- Two of these, face to face, join four brace tubes in a cross under a drone, between its landing legs.
- Datum: the cross's centre. The braces are 14 mm carbon tubes in one level plane, at 54° either side of the sideways axis.
- 20 mm above the centre lies a plate with pumps. It has M4 nuts at ±24 mm sideways and ±30 mm fore and aft.
- 20 mm below hangs a 420 g radar with a 4 mm flange, on two 3.5 mm tapping screws at ±47 mm fore and aft.
- M4 × 35 screws are in stock.
- A hard landing pulls each brace outward with up to 210 N.
- Open to mud, spray mix and the hose.
- Quantity: 20,000 a year; one tool is preferred.

One tool for both halves is possible because the cross looks the same when turned over. So each half carries all the features, and the upper one simply leaves its radar holes empty. It is moulded in PA6-GF30, which is stiff enough to clamp.

Each brace lies in a half-round groove that runs from 13 mm to 50 mm from the centre, under a 3 mm wall, and ends in a stop. The halves stand 0.6 mm apart, so the screws squeeze the tubes and not the faces. Holding 210 N at a friction of 0.2 on two sides takes 525 N per brace, which four M4 screws give easily; nylon creeps, so their tightness belongs on the service list.

The bosses are 20 mm high to meet plate and radar. A counterbore sinks the screw heads to 8 mm, and from there 35 mm reaches through both halves into the plate's nuts. A 72 mm disc about 3 mm thick ties the grooves together, and the centre is cored to avoid a thick lump.

CAD program (build123d, mm):

```python
"""Hub half. Two of these clamp the four braces; the bosses carry the pump plate above and the radar below."""

import math
from build123d import *

MID_Y = -12  # the middle of the landing gear
SKID_X = 203
SKID_Z = 18
SKID_HALF = 320
LEG_OUT, LEG_RAKE, BRACE_Z, BRACE_D = 10, 27, 168, 14
TEE_GAP = 0.3
HUB_BOSS = 20
HUB_SCREWS = [(24, 0), (-24, 0), (0, 30), (0, -30)]
RADAR_SCREWS = [(0, 47), (0, -47)]
HUB_SEAT = 8
CUT = Mode.SUBTRACT
UP = (0, 0, 1)


def sin(angle):
    return math.sin(math.radians(angle))


def cos(angle):
    return math.cos(math.radians(angle))


def tan(angle):
    return math.tan(math.radians(angle))


def outline(points, z=0, inset=0):
    """A closed wire through corners (x, y, radius), anticlockwise, moved inward by inset."""
    corners, spots = [Vector(p[0], p[1], z) for p in points], []
    for k, corner in enumerate(corners):
        a, b = (corner - corners[k - 1]).normalized(), (corners[(k + 1) % len(corners)] - corner).normalized()
        turn = math.atan2(a.cross(b).Z, a.dot(b))
        inward = Vector(-a.Y - b.Y, a.X + b.X).normalized()
        corner += inward * (inset / math.cos(turn / 2))
        radius = max(points[k][2] - math.copysign(1, turn) * inset, 0.3) if len(points[k]) > 2 else 0
        back, sag = radius * abs(math.tan(turn / 2)), radius * (1 / math.cos(turn / 2) - 1)
        spots.append((corner - a * back, corner + inward * math.copysign(sag, turn), corner + b * back) if radius else (corner,))
    edges = []
    for k, spot in enumerate(spots):
        edges += [Edge.make_three_point_arc(*spot)] if len(spot) == 3 else []
        edges.append(Edge.make_line(spot[-1], spots[(k + 1) % len(spots)][0]))
    return Wire(edges)


def oblong(length, width, radius=0, x=0, y=0):
    return [(x + a * length / 2, y + b * width / 2, *([radius] if radius else [])) for a, b in ((-1, -1), (1, -1), (1, 1), (-1, 1))]


def tiers(points, *levels, at=Plane.XY):
    """A solid through one outline at several (height, inset)."""
    return Solid.make_loft([at * outline(points, z, inset) for z, inset in levels], ruled=True)


def drafted(points, z0, z1, draft=1.0, inset=0, at=Plane.XY):
    """The outline at z0, narrowing toward z1."""
    return tiers(points, (z0, inset), (z1, inset + abs(z1 - z0) * tan(draft)), at=at)


def block(x0, x1, y0, y1, z0, z1):
    return Solid.make_box(x1 - x0, y1 - y0, z1 - z0, Plane((x0, y0, z0)))


def turned(profile, x=0, y=0, at=Plane.XY):
    """A solid of revolution about z from corners (r, z)."""
    face = Face(Wire.make_polygon([(r, 0, z) for r, z in profile]))
    return Solid.revolve(face, 360, Axis.Z).moved(at.location * Location((x, y, 0)))


def boss(x, y, d, z0, z1, draft=1.0, at=Plane.XY):
    """A round boss or core pin, d across at z0 and narrowing toward z1."""
    return turned([(0, z0), (d / 2, z0), (d / 2 - abs(z1 - z0) * tan(draft), z1), (0, z1)], x, y, at)


def rod(start, end, d):
    way = Vector(end) - Vector(start)
    return Solid.make_cylinder(d / 2, way.length, Plane(start, z_dir=way))


def rib(a, b, t, z0, z1, draft=1.0):
    """A rib from a to b in plan, t thick at z0."""
    way = Vector(b) - Vector(a)
    return drafted(oblong(way.length, t), z0, z1, draft, at=Plane((Vector(a) + Vector(b)) / 2, x_dir=way, z_dir=UP))


def leg_way(sx=1, sy=-1):
    """Down along a leg."""
    return Vector(sx * tan(LEG_OUT), sy * tan(LEG_RAKE), -1).normalized()


def leg_point(z, sx=1, sy=-1):
    down = leg_way(sx, sy)
    return Vector(sx * SKID_X, MID_Y + sy * SKID_HALF, SKID_Z) + down * ((z - SKID_Z) / down.Z)


BRACE_ANGLE = math.degrees(math.atan2(MID_Y - leg_point(BRACE_Z).Y, leg_point(BRACE_Z).X))
BRACE_ENDS = (14.9, 13)  # short of the leg's axis and of the hub's middle


def brace_seat(along, start, end):
    """A groove that ends in a stop for the brace."""
    stop = Plane(along * start, z_dir=along + Vector(0, 0, -tan(1)))
    return rod((0, 0, 0), along * end, BRACE_D).split(stop)


ways = [Vector(cos(a), sin(a), 0) for a in (BRACE_ANGLE, -BRACE_ANGLE)]
with BuildPart() as p:
    add([rod(along * -50, along * 50, BRACE_D + 6) for along in ways])
    add([boss(0, 0, 72, 0, 3.3, 2), drafted(oblong(14, 2 * RADAR_SCREWS[0][1] + 14, 6), 0, 3.2, 2)])
    add([*[boss(x, y, 12.6, 1, HUB_BOSS) for x, y in HUB_SCREWS], *[boss(x, y, 8.6, 1, HUB_BOSS) for x, y in RADAR_SCREWS]])
    add([rib((0, s * 35), (0, s * 44), 2.6, 1, HUB_BOSS - 4) for s in (1, -1)])
    add(block(-60, 60, -60, 60, -20, TEE_GAP), mode=CUT)
    add([boss(0, 0, 18, 0, 6, 3), *[brace_seat(along * s, BRACE_ENDS[1], 55) for along in ways for s in (1, -1)]], mode=CUT)
    add([core for x, y in HUB_SCREWS for core in (boss(x, y, 4.7, 0, HUB_SEAT, 0.6), boss(x, y, 7.9, HUB_BOSS, HUB_SEAT, 0.6))], mode=CUT)
    add([boss(x, y, 2.9, HUB_BOSS, 3, 0.5) for x, y in RADAR_SCREWS], mode=CUT)

result = p.part
```
